One cross frame leaves its post at 45°, in line with the post's diagonal. This fitting joins them. The post is 75 mm square with 6 mm corner radii, and the fitting may use the two faces beside the corner.

All heights are down from the post's top, which the fitting must not pass. Seen from the frame, M20 bolts go through the left face at 25 and 375 mm and through the right face at 50 and 400 mm. The post's 22 mm accessory holes, at 200 mm (left) and 225 mm (right), must stay usable.

A 75 mm square beam (axis 125 mm) and a 32 mm round bar (axis 330 mm) end on the corner. They bring up to a user's full 1,500 N weight and 500 N swing. 600 a year, without dedicated dies.

A single bend makes this part: a 425 mm tall angle that wraps the corner, each leg covering a full 75 mm face. It is laser-cut from 5 mm S235 and bent once on the brake.

The bend sets the thickness. Its inside radius is one thickness, 5 mm, which is smaller than the post's 6 mm corner, so both legs lie flat on the faces. In 6 mm plate the radii would be equal, and any error would make the bend ride on the corner.

The left leg has 22 mm holes at 25 and 375 mm, the right leg at 50 and 400 mm. Both have the same 22 x 47 mm slot, centred at 212.5 mm, which uncovers the accessory hole at either height. Beam and bar are welded over the outside of the bend, where the two legs brace each other. Powder coat follows.

The part in FreeCAD (millimetres):

```python
"""Left bracket. Wraps the -x (left) and -y (right) faces of a post that stands on the z axis; level: the holes of the -x leg.

z = 0 is the bracket's mid-height, 212.5 mm below the post's top; z points up.
"""

import FreeCAD as App
import Part
from FreeCAD import Vector

TUBE = 75
HOLE = 22  # ISO 273 clearance for M20 bolts and accessory pegs
HEAD_PITCH = 175  # three head holes a face; the outer two take the bolts
STAGGER = 25  # between the high and the low head holes, so that crossing bolts pass
PLATE_T = 5  # a thicker bracket's bend would ride on the post's corner
PLATE_H = 425
CORNER_R = 5
BEND_R = 5  # inside; one thickness
NOTCH_R = BEND_R + PLATE_T
HIGH = STAGGER / 2


def rounded_post(size, radius):
    """Square post with its +x +y corner on the tube's and its -x -y corner rounded."""
    low = TUBE / 2 - size
    box = Part.makeBox(size, size, PLATE_H, Vector(low, low, -PLATE_H / 2))
    corner = [e for e in box.Edges if e.CenterOfMass.isEqual(Vector(low, low, 0), 1e-6)]
    return box.makeFillet(radius, corner)


def plate_holes(level):
    """Two bolt holes, and a slot that leaves the post's middle head hole open at either level."""
    r = HOLE / 2
    z = STAGGER / 2
    outline = [
        Part.LineSegment(Vector(0, r, -z), Vector(0, r, z)),
        Part.Arc(Vector(0, r, z), Vector(0, 0, z + r), Vector(0, -r, z)),
        Part.LineSegment(Vector(0, -r, z), Vector(0, -r, -z)),
        Part.Arc(Vector(0, -r, -z), Vector(0, 0, -z - r), Vector(0, r, -z)),
    ]
    slot = Part.Face(Part.Wire([c.toShape() for c in outline])).extrude(Vector(-TUBE, 0, 0))
    bolts = [
        Part.makeCylinder(r, TUBE, Vector(0, 0, height), Vector(-1, 0, 0))
        for height in (level + HEAD_PITCH, level - HEAD_PITCH)
    ]
    return Part.makeCompound(bolts + [slot])


level = HIGH

post = rounded_post(TUBE, BEND_R)
bracket = rounded_post(TUBE + PLATE_T, NOTCH_R).cut(post)

# the outer corners of both legs
corners = []
for edge in bracket.Edges:
    c = edge.CenterOfMass
    if abs(max(c.x, c.y) - TUBE / 2) < 1e-6 and abs(abs(c.z) - PLATE_H / 2) < 1e-6:
        corners.append(edge)
bracket = bracket.makeFillet(CORNER_R, corners)

bracket = bracket.cut(plate_holes(level))
bracket = bracket.cut(plate_holes(-level).rotated(Vector(0, 0, 0), Vector(0, 0, 1), 90))

result = bracket
Part.show(result)
```
